Power cables have to cross the storage bay of a floor-standing machine without being snagged by whatever people shove in there. On the left is a 3 mm steel partition, on the right a 4 mm steel side wall, 712 mm apart face to face. There are two crossings, both 230 mm behind the machine's front face, at 200 and 595 mm above the floor. At each one, both plates have a 25 mm hole on a common axis, with a rubber grommet whose rim stands 3 mm into the bay and is 27.5 mm across. The fuller crossing takes an 11 mm and a 6.5 mm cable. Expect knocks, but no steady load. The frame is welded and painted as a whole. We need 80 a year.

The cables need a hard cover from plate to plate, and both plates are weldable steel. A plain length of S235 tube does it, sawn to 712 mm, put in before the side wall closes the bay, and welded to both plates once that wall is on.

The bore follows from the grommets, not the cables. Their rims are 27.5 mm across, so 30 mm leaves 1.25 mm all round, and the two cables, 17.5 mm side by side, pass easily. With a 2.5 mm wall the outside is 35 mm. That covers the 25 mm holes with 5 mm to spare on each side for the weld, and the wall is close to the partition's 3 mm, so neither burns through first.

The ends are cut square. The plates' own holes let hot air out during welding, so no vent is drilled.

The model, in CadQuery:

```python
"""Conduit, drawn upright: z = 0 is its end at the partition, and z runs right to the side wall."""

import cadquery as cq

BODY_L = 1345
SKIN = 4
PAN_T = 3
PARTITION_X = 626
CONDUIT_D = 35
CONDUIT_T = 2.5

bore = CONDUIT_D - 2 * CONDUIT_T
outside = CONDUIT_D
length = BODY_L - SKIN - PARTITION_X - PAN_T

result = cq.Workplane("XY").circle(outside / 2).circle(bore / 2).extrude(length)
```
